Under the main plate of a folding quadcopter, four greased racks, each 8 mm high, slide around a central gear, and something must keep them from dropping and keep their grease off the circuit boards below. From the plate's underside, four blocks end 8.4 mm down, each with an M2 thread on an arm line 23.6 mm from the centre; the gear's screw heads reach 8 mm down, and the boards' own screws reach up to 10.5 mm. The narrow parts of the racks lie 15 to 20.3 mm off the centre lines. Each rack's outer end drives a folding talon's gear from above, and these gears press the racks upward, so the load is little more than their weight; ten are needed a year.

There are only 2.1 mm between the blocks and the screws on the boards, so a flat sheet is the natural shape. At 1 mm thick it leaves 1.1 mm free below. Only the heads of its own four screws, 2 mm high, hang lower, to 11.4 mm; the nearest screw on the boards stands 9.6 mm to the side, and the chip under one head lies 1.6 mm below it.

I choose acetal because the racks may rub on it, and it slides well against metal. It also cannot short a board if it sags. Laser cutting gives the outline and the four holes in one step, without tooling.

The sheet is 54 mm square, which covers the gear, the blocks and, when they are drawn in, the narrow racks. It has no opening in the middle, since grease would fall through it. The corners are rounded to 12 mm. Holes of 2.4 mm let the M2 screws find the threads in the blocks. With the blocks 8.4 mm deep and the racks 8 mm high, the racks have 0.4 mm of height to move in and cannot be clamped.

The model, in OpenSCAD:

```openscad
// Rack keeper. Keeps the narrow parts of the four racks from dropping more than 0.4 mm, and the teeth's grease off the boards. z = 0 is the sheet's underside, 9.4 mm below the main plate's

$fn = 96;

arms = [0, 90, 180, 270];
fit = 0.08;
rack_back = 20.25;
crank_x = 26.8;
guide_from = rack_back + fit;
guide_x = (guide_from + crank_x) / 2;
keeper_t = 1;
keeper_w = 54;
keeper_corner = 12;
m2_clear = 2.4;

module keeper() {
    linear_extrude(keeper_t)
        difference() {
            offset(r = keeper_corner)
                square(keeper_w - 2 * keeper_corner, center = true);
            for (a = arms)
                rotate(a)
                    translate([guide_x, 0])
                        circle(d = m2_clear);
        }
}

keeper();
```
